- Keeps a wafer cassette seated while its pod is carried; hangs under the pod's roof.
- Datum: the faces of two roof bosses, z = 0, at (±14, 0), tapped for M4 x 12 screws with 9.5 of thread.
- The roof's inside is 11.5 above the datum.
- The cassette's top is 13.3 below it, with ribs 1.7 wide at x = ±56, running from y = −22 to 40.
- Press with 12 to 25 N in all once the pod is shut.
- Bumpers let the cassette rise 1.8 in a knock. The piece must survive that, every time.
- Clean nitrogen inside: low outgassing, no grease, no charge left standing beside the wafers.
- One per pod, 8,000 a year.

The force has to last over years of being pressed, close to wafers, so a leaf in conductive PEEK is chosen. It creeps little, and it drains into the cassette that it touches. It is injection moulded, with the parting along the leaf.

A single leaf, 40 wide and 1.6 thick, has two arms that slope down from the screws to flat ends over the ribs. Unloaded, the ends hang 4.5 below the cassette's top, which gives an estimated 18 N in all, to be tested. Soft arms with a long set keep the force steady when roof or cassette varies by a few tenths.

A knock adds 1.8, so the arms bend 6.3 at most. Over the 38 mm from pad to rib that is about 1.5 x 1.6 x 6.3 / 38² = 1.0% strain, to be tested with repeated knocks. Round pads at the screws bring the clamped height to 2.5, for the thread.

The part in FreeCAD (millimetres):

```python
"""Hold-down."""

import math

import FreeCAD as App
import Part
from FreeCAD import Vector

WALL = 2.5
CLEAR_D = 4.5
BOSS_D = 8.5
DECK_Z = 20.7
CASSETTE_H = 203
TOP_RIB_X = 56
HOLD_Z = 237
HOLD_W = 40
HOLD_T = 1.6
HOLD_SET = 4.5
HOLD_SCREW = 14


def both(*points):
    """The points and their mirror images across x = 0."""
    return [(side * x, *rest) for x, *rest in points for side in (-1, 1)]


def mirrored(half):
    """A symmetric outline from its right half."""
    return [*half, *((-x, y) for x, y in reversed(half) if x)]


def hold_down_line():
    """The leaf's middle line in x and z, drawn HOLD_SET into the cassette's ribs."""
    low = DECK_Z + CASSETTE_H - HOLD_SET + HOLD_T / 2 - HOLD_Z
    return mirrored([(TOP_RIB_X + 6, low), (TOP_RIB_X - 4, low), (HOLD_SCREW + 8, HOLD_T / 2 - WALL)])


def fillet_polyline(points, radius):
    """An open wire through the points, with its corners rounded."""
    edges = []
    start = points[0]
    for before, corner, after in zip(points, points[1:], points[2:]):
        u = (before - corner).normalize()
        v = (after - corner).normalize()
        half_angle = u.getAngle(v) / 2
        setback = radius / math.tan(half_angle)
        arc_start = corner + u * setback
        arc_mid = corner + (u + v).normalize() * (radius / math.sin(half_angle) - radius)
        arc_end = corner + v * setback
        edges.append(Part.LineSegment(start, arc_start).toShape())
        edges.append(Part.Arc(arc_start, arc_mid, arc_end).toShape())
        start = arc_end
    edges.append(Part.LineSegment(start, points[-1]).toShape())
    return Part.Wire(edges)


line = fillet_polyline([Vector(x, -HOLD_W / 2, z) for x, z in hold_down_line()], 6)
outline = line.makeOffset2D(HOLD_T / 2)  # closed around the line, with round ends
leaf = Part.Face(outline).extrude(Vector(0, HOLD_W, 0))

screws = both((HOLD_SCREW, 0))
bosses = [Part.makeCylinder(BOSS_D / 2, WALL, Vector(x, y, -WALL)) for x, y in screws]
holes = [Part.makeCylinder(CLEAR_D / 2, 3 * WALL, Vector(x, y, -2 * WALL)) for x, y in screws]
leaf = leaf.fuse(bosses).cut(holes)

result = leaf
Part.show(result)
```
